A small teaching robot grips dummy parts of up to 100 g between two fingers that stay parallel; each finger also works one handle of a wire cutter. Datum: the inner link's pivot, midway through the thickness; x forward, y away from the gripper's middle.

- Inner link's sleeve: 4.94 mm, at the origin.
- Outer link's sleeve: 4.94 mm, at (−32, 15.6).
- The sleeves are 12.4 mm long; links lie against both ends. The finger turns on them.
- Cutter handle: an M3 screw at (26, −13). A washer for it bears 6 mm above the datum plane.
- The two fingers meet, shut, on the line y = −17.
- Closing force at the tip when the motor stalls: 55 N with the fingers shut, rising to 77 N on the widest parts, about 42 mm.
- One shape must serve both sides, turned over.
- 100 a year, indoors.

The three holes lie almost in line, within 0.3 mm, so the finger can be a straight bar that slants 26 degrees towards the middle. I mill it from acetal plate, which turns on the sleeves without lubrication and doesn't mark the parts it grips.

The bar is 12 mm wide and 12 mm thick, which leaves 0.2 mm to the link on each side. Bending is worst at the inner pivot, where the sleeve hole weakens it: 77 × 35 = 2,695 N mm over 267 mm³ is 10 MPa, far below what acetal stands.

Near the tip the bar is cut off along y = −17. That makes a gripping face about 12 mm long, parallel to the opposite one. The end is square at x = 35 with 1.5 mm corners. The cutter's 3.2 mm hole keeps 2.4 mm of material to the gripping face.

The sleeve holes are 5 mm, reamed. The finger is symmetrical through its thickness, so it can be turned over for the other side.

CAD program (build123d, mm):

```python
"""Finger. A slanted bar from the outer link's pivot; its gripping face lies along x."""

from math import atan2, degrees
from build123d import *

M3_CLOSE = 3.2
MODULE = 1.25
TEETH = 29
WORM_D = 15  # single start, right hand
PITCH_R = MODULE * TEETH / 2
CENTRES = PITCH_R + WORM_D / 2
CRANK_AT = (34, CENTRES)
ROCKER_AT = (66, 10)
SLEEVE_HOLE = 5
FINGER_T, FINGER_R, FINGER_TIP, FINGER_FACE = 12, 6, 9, 4
FINGER_HEEL = (CRANK_AT[0] - ROCKER_AT[0], CRANK_AT[1] - ROCKER_AT[1])
FINGER_PIN = (26, -13)

slant = degrees(atan2(-FINGER_HEEL[1], -FINGER_HEEL[0]))
face, tip = FINGER_PIN[1] - FINGER_FACE, FINGER_PIN[0] + FINGER_TIP
with BuildPart() as finger:
    with BuildSketch() as outline:
        SlotCenterPoint((0, 0), FINGER_HEEL, 2 * FINGER_R)
        Rectangle(2 * tip, 2 * FINGER_R, rotation=slant, align=(Align.MIN, Align.CENTER))
        with Locations((tip, face)):
            Rectangle(4 * tip, 4 * tip, align=(Align.MAX, Align.MIN), mode=Mode.INTERSECT)
        fillet(outline.vertices().group_by(Axis.X)[-1], 1.5)
        with Locations((0, 0), FINGER_HEEL):
            Circle(SLEEVE_HOLE / 2, mode=Mode.SUBTRACT)
        with Locations(FINGER_PIN):
            Circle(M3_CLOSE / 2, mode=Mode.SUBTRACT)
    extrude(amount=FINGER_T / 2, both=True)

result = finger.part
```
